This lid shuts a pool robot's dry motor box, at 3 m depth. From the robot's centre at floor level, it lands at z 102 on a flange of 103 × 309 mm, with a 3 mm sealing cord on a path of 78.6 × 297 mm. Two 3.1 mm holes in that flange, at x 46.5, y 113 and at x −46.5, y −113, take pegs that place the lid. A 1.1 kg pump motor, 63 mm thick, hangs from it on the centreline: its top face is at z 160, and a 4 mm carrier flange, 48 mm across with a flat at y −20, with a 25 mm threaded nose, a 25 × 2 O-ring and a nut 32 mm across flats comes above. A cable socket needs a 16.2 mm hole at y −120, z 144.5. A circuit board with holes at x ±26, y −133 and −47 hangs with its top at z 107.6. Above, two foam blocks of 70 × 56 mm sit at y ±73, and a thin deck, underside z 189, must be held up near their corners, with up to 65 N at a point. 20,000 are needed a year.

Glass-filled polypropylene is stiff and keeps its shape in water. With 3 mm walls, the flat top sees 0.03 × 69² / (2 × 3²) = 8 MPa at 3 m.

Fourteen screws press the flange on its cord, at most 46 mm apart along the sides and 93 mm across the ends. A round tower rises over the pump motor and a smaller one carries the socket. Round the carrier's nose the wall thickens to 4.6 mm, to hold the O-ring's seat with a 20° lead-in that doesn't cut the ring. A rib against the carrier's flat stops it from turning.

Inside, four posts take the board and a shallow frame a drying bag. Outside, pegs hold the foam blocks, and eight posts stand 1 mm clear of them and reach the deck. Each is a cross 8 mm wide and 59 mm tall; free at its top it buckles at π² × 5,000 × 58 / (4 × 59²) = 206 N, three times its load. All posts draw with the mould.

The model, in CadQuery:

```python
"""Box lid."""

import math
import cadquery as cq

WALL = 2.5
THIN = 2
DRAFT = 0.75
PILOT = 0.8  # hole for a thread-forming screw, in diameters
SMALL = 2.9
MEDIUM = 3.5
ARCH_Z = -520  # height of the centre of the deck's arch, which runs along x
DECK_R = 711.6
BOX_SIZE = (74, 292.4, 12)
BOX_RIM = 102
BOX_WALL = 3
BOX_FLANGE = (103, 309, 12)
BOX_TOP, TOWER_R, FLANGE_T = 130, 36.6, 4
BOX_SCREW_X = 46.5
BOX_SCREW_Y = (-134, -92, -46, 0, 46, 92, 134)
BOX_DOWEL = (46.5, 113)
CARRIER_D = 48
CARRIER_T = 4
CARRIER_FLAT = 20
CARRIER_WALL = 4.6
NOSE_D = 25
NOSE_NUT = (32, 7)
NOSE_SEAT = (28.2, 3.2)
RAMP_L, RAMP_ANGLE, RAMP_BLEND, RAMP_EDGE = 1.2, 20, 1, 0.3  # the lead-in of the O-ring's seat, to ISO 3601-2: length, angle and the radii at its two ends
PUMP_Z = 65
PUMP_L = 95
BOARD_Y = -90
BOARD_Z = 106
BOARD_T = 1.6
BOARD_HOLE = (26, 43)
SOCKET_Y, SOCKET_Z, SOCKET_D, SOCKET_TOWER, DRIER_SIZE = -120, 144.5, 16, 17, (44, 60, 10)
FLOAT_Y = 73
FLOAT_PEG = 18
DECK_POST, DECK_POST_W, DECK_POST_T = (28, 33), 8, 2.2  # place from the middle of each float, width and root of the ribs


def slope(degrees):
    return math.tan(math.radians(degrees))


def pair(u, v):
    return [(u, v), (-u, v)]


def opposite(u, v):
    return [(u, v), (-u, -v)]


def four(u, v):
    return [(u, v), (-u, v), (-u, -v), (u, -v)]


def prism(length, width, radius, z0, z1, at=(0, 0)):
    """A drafted extrusion from z0 to z1: true to its outline at z0, and narrower toward z1."""
    sketch = cq.Sketch().rect(length, width).vertices().fillet(radius)
    return cq.Workplane("XY", origin=(at[0], at[1], z0)).placeSketch(sketch).extrude(z1 - z0, taper=DRAFT)


def turned(corners, spots=((0, 0),)):
    """A profile of (radius, height) revolved about the vertical, at each spot."""
    feature = cq.Workplane("XZ").polyline(corners).close().revolve(360, (0, 0, 0), (0, 1, 0)).val()
    return cq.Workplane("XY").pushPoints(list(spots)).eachpoint(lambda loc: feature.moved(loc))


def boss(d, z0, z1, spots=((0, 0),), draft=DRAFT):
    """A round boss, d across at z0 and narrower toward z1."""
    r = d / 2 - abs(z1 - z0) * slope(draft)
    return turned([(0, z0), (d / 2, z0), (r, z1), (0, z1)], spots)


def pilot(screw, z0, z1, spots):
    """The cored hole for a thread-forming screw that enters at z0, with its lead-in and draft."""
    r, lead = screw * PILOT / 2 + 0.05, math.copysign(0.4, z1 - z0)
    return turned([(0, z0), (r + 0.4, z0), (r, z0 + lead), (r - abs(z1 - z0) * slope(0.5), z1), (0, z1)], spots)


FAR = 300  # beyond every piece
DECK_UNDER = DECK_R - WALL
PUMP_TOP = PUMP_Z + PUMP_L
LID_FLANGE = BOX_RIM + FLANGE_T - 0.5
TOWER_TOP = PUMP_TOP + CARRIER_T + BOX_WALL
RAMP_RISE = RAMP_L * slope(RAMP_ANGLE)
BOX_SCREWS = [spot for y in BOX_SCREW_Y for spot in pair(BOX_SCREW_X, y)]
BOARD_HOLES = four(*BOARD_HOLE)
POST_CORE = BOX_TOP - 11  # the board's posts are cored from outside down to here


def carrier_seat():
    """The seat of the O-ring on a carrier's nose."""
    outside, r = CARRIER_T + CARRIER_WALL, NOSE_SEAT[0] / 2
    floor, mouth = outside - NOSE_SEAT[1], r + RAMP_RISE
    across, up = math.sin(math.radians(RAMP_ANGLE)), math.cos(math.radians(RAMP_ANGLE))
    blend = RAMP_BLEND * slope(RAMP_ANGLE / 2)
    edge = RAMP_EDGE * slope((90 - RAMP_ANGLE) / 2)
    return (
        cq.Workplane("XZ", origin=(0, 0, PUMP_TOP))
        .moveTo(0, floor)
        .lineTo(r, floor)
        .lineTo(r, outside - RAMP_L - blend)
        .tangentArcPoint((r + blend * across, outside - RAMP_L + blend * up), relative=False)
        .lineTo(mouth - edge * across, outside - edge * up)
        .tangentArcPoint((mouth + edge, outside), relative=False)
        .lineTo(mouth + 1, outside)
        .lineTo(mouth + 1, outside + 1)
        .lineTo(0, outside + 1)
        .close()
        .revolve(360, (0, 0, 0), (0, 1, 0))
    )


def box_lid_body(inset):
    length, width, radius = BOX_SIZE
    by = 0.6 - inset
    body = prism(length + 2 * by, width + 2 * by, radius + by, BOX_RIM - inset, BOX_TOP - inset)
    body = body.faces(">Z").edges().fillet(5 - inset)
    for r, top, y in ((TOWER_R, TOWER_TOP, 0), (SOCKET_TOWER, SOCKET_Z, SOCKET_Y)):  # over the pump motor, and under the socket
        tower = turned([(0, BOX_TOP - 8), (r - inset, BOX_TOP - 8), (r - inset - 0.4, top - inset), (0, top - inset)], [(0, y)])
        body = body.union(tower.faces(">Z").edges().fillet(4.5 - inset))
    return body


under = BOX_TOP - BOX_WALL
lid = (
    box_lid_body(0)
    .union(prism(*BOX_FLANGE, BOX_RIM, LID_FLANGE))
    .cut(box_lid_body(BOX_WALL))
    .cut(boss(MEDIUM + 0.4, BOX_RIM, LID_FLANGE, BOX_SCREWS, draft=0))
    .union(boss(2.9, BOX_RIM, BOX_RIM - 3, opposite(*BOX_DOWEL)))
)

# pad of the carrier's nut
lid = (
    lid.union(boss(NOSE_NUT[0] + 8, TOWER_TOP, PUMP_TOP + CARRIER_T + CARRIER_WALL))
    .cut(boss(NOSE_D + 0.1, PUMP_TOP + CARRIER_T - 2, PUMP_TOP + CARRIER_T + CARRIER_WALL, draft=0))
    .cut(carrier_seat())
)

# bears on the carrier's flat
rib = (
    cq.Workplane("XY", origin=(0, -CARRIER_FLAT - 0.1 - THIN / 2, PUMP_TOP + CARRIER_T))
    .rect(2 * CARRIER_D / 3, THIN)
    .extrude(0.5 - CARRIER_T, taper=0.5)
)
lid = lid.union(rib).cut(boss(SOCKET_D + 0.2, SOCKET_Z - BOX_WALL, SOCKET_Z, [(0, SOCKET_Y)], draft=0))

posts = [(x, BOARD_Y + y) for x, y in BOARD_HOLES]
lid = (
    lid.union(boss(2 * SMALL + 1, under, BOARD_Z + BOARD_T, posts))
    .cut(pilot(SMALL, BOARD_Z + BOARD_T, BOARD_Z + BOARD_T + 9, posts))
    .cut(boss(SMALL + 0.5, BOX_TOP, POST_CORE, posts))
)

# pocket of the desiccant bag
flare = 8 * slope(DRAFT)
pocket = prism(DRIER_SIZE[0] + 3, DRIER_SIZE[1] + 3, 4, under, under - 8, at=(0, -BOARD_Y)).cut(
    prism(
        DRIER_SIZE[0] - 0.6 + 2 * flare,
        DRIER_SIZE[1] - 0.6 + 2 * flare,
        2.5 + flare,
        under - 8,
        under,
        at=(0, -BOARD_Y),
    )
)
lid = lid.union(pocket)

pegs = four(FLOAT_PEG, FLOAT_Y)
lid = lid.union(boss(8, BOX_TOP, BOX_TOP + 16, pegs)).cut(boss(4.4, BOX_TOP + 16, BOX_TOP, pegs))

# cross-ribbed posts hold the deck up against the pump's suction
deck_posts = [(x, y + side * FLOAT_Y) for side in (1, -1) for x, y in four(*DECK_POST)]
deck_rise = ARCH_Z + DECK_UNDER - BOX_TOP
roots = cq.Workplane("XY", origin=(0, 0, BOX_TOP)).pushPoints(deck_posts)
arch = cq.Workplane("XZ", origin=(0, 0, ARCH_Z)).circle(DECK_UNDER).extrude(FAR, both=True)
crosses = (
    roots.rect(DECK_POST_W, DECK_POST_T)
    .extrude(deck_rise, taper=0.55)
    .union(
        cq.Workplane("XY", origin=(0, 0, BOX_TOP))
        .pushPoints(deck_posts)
        .rect(DECK_POST_T, DECK_POST_W)
        .extrude(deck_rise, taper=0.55)
    )
    .intersect(arch)
)
lid = lid.union(crosses)

result = lid
```
